Users plug their tool's wires and air into this panel on top of a robot arm, and a cable conduit ends on it with a pull of up to 30 N. Along its centreline from the conduit's axis it carries an M32 conduit fitting at 0, a size A D-sub socket at 47 mm (shell 25.3 mm wide, screws 33.3 mm apart), two M14 air fittings at 83 mm, ±17, and an 8 mm push button at 86 mm; it rests on six M3 standoffs at (−2, ±27), (30, ±21) and (104, ±12). A removable cover surrounds it and has screws in ears 10 mm wide at −18, 47 and 107 mm, ±28, which must stay reachable; the place is indoors, and 600 panels are needed a year.

A flat sheet is enough, because the six standoffs share the pull. I cut it by laser from 1.5 mm stainless steel 304, which needs no paint that plugs and nuts would scratch.

The outline runs from −25 to 114 mm and is 66 mm wide, enough for the nuts of all the fittings. Round each of the cover's ears it is notched with 0.8 mm of gap, so the cover's screws pass beside the panel, and the cover comes off while the panel stays.

The standoffs are clinched into 4.2 mm holes and leave no loose nuts on top. They must be of hardened stainless steel 420, because ordinary ones are too soft to clinch into 304. The conduit's hole is 32.5 mm, the air fittings' 14.4 mm and the button's 8.2 mm. The socket's D-shaped opening has 0.5 mm of play all round, so that its two screws set its place.

CAD program (OpenSCAD, mm):

```openscad
// User panel.

$fn = 96;

GLAND_M = 32;
PANEL_T = 1.5;
PANEL_ENDS = [-25, 114];
PANEL_W = 66;
PANEL_R = 3;
PANEL_GAP = 0.8;
COVER_SCREWS = [for (x = [-18, 47, 107], y = [-28, 28]) [x, y]];
EAR_D = 10;  // the panel is notched round the cover's six ears
PANEL_STANDOFFS = [for (side = [-1, 1], p = [[-2, 27], [30, 21], [104, 12]]) [p[0], side * p[1]]];
PANEL_STANDOFF_D = 4.2;
USER_X = 47;
AIR_X = 83;
AIR_Y = 17;
BUTTON_X = 86;
BUTTON_D = 8;
AIR_M = 14;
DA_SHELL = [25.3, 33.3, 39.2];

function lean(height, angle) = height * tan(angle);

// The panel's edge.
module panel_outline() {
    w = PANEL_W / 2;
    ear = EAR_D / 2 + PANEL_GAP;
    rear = PANEL_ENDS[0];
    front = PANEL_ENDS[1];
    first = COVER_SCREWS[0][0];
    middle = COVER_SCREWS[2][0];
    last = COVER_SCREWS[4][0];
    y = COVER_SCREWS[1][1] - ear;
    notch_r = ear - 1;
    side = [
        [rear, y], [first + ear, y], [first + ear, w],
        [middle - ear, w], [middle - ear, y], [middle + ear, y], [middle + ear, w],
        [last - ear, w], [last - ear, y], [front, y]
    ];

    // round the outer corners, then the notches' inner ones
    offset(r = PANEL_R) offset(delta = -PANEL_R)
        offset(r = -notch_r) offset(delta = notch_r)
            polygon(concat(
                [for (p = side) [p[0], -p[1]]],
                [for (i = [len(side) - 1 : -1 : 0]) side[i]]
            ));
}

D_SUB_W = 8.4;
D_SUB_PLAY = 0.5;

// The D of a D-sub's shell: its ends lean by 10 degrees.
function d_corners(shell, play = 0) =
    let (a = shell[0] / 2 + play, b = D_SUB_W / 2 + play)
    [[lean(b, 10) - a, -b], [a - lean(b, 10), -b], [a + lean(b, 10), b], [-a - lean(b, 10), b]];

module d_outline_of(shell, play = 0) {
    r = 2.5 + play;
    offset(r = r) offset(delta = -r)
        polygon(d_corners(shell, play));
}

module d_cutout(shell) {
    d_outline_of(shell, D_SUB_PLAY);
    for (side = [-1, 1])
        translate([side * shell[1] / 2, 0]) circle(1.6);
}

module user_panel_blank() {
    difference() {
        panel_outline();
        circle(GLAND_M / 2 + 0.25);
        for (p = PANEL_STANDOFFS)
            translate(p) circle(PANEL_STANDOFF_D / 2);
        for (y = [-AIR_Y, AIR_Y])
            translate([AIR_X, y]) circle(AIR_M / 2 + 0.2);
        translate([BUTTON_X, 0]) circle(BUTTON_D / 2 + 0.1);
        translate([USER_X, 0]) d_cutout(DA_SHELL);
    }
}

linear_extrude(PANEL_T) user_panel_blank();
```
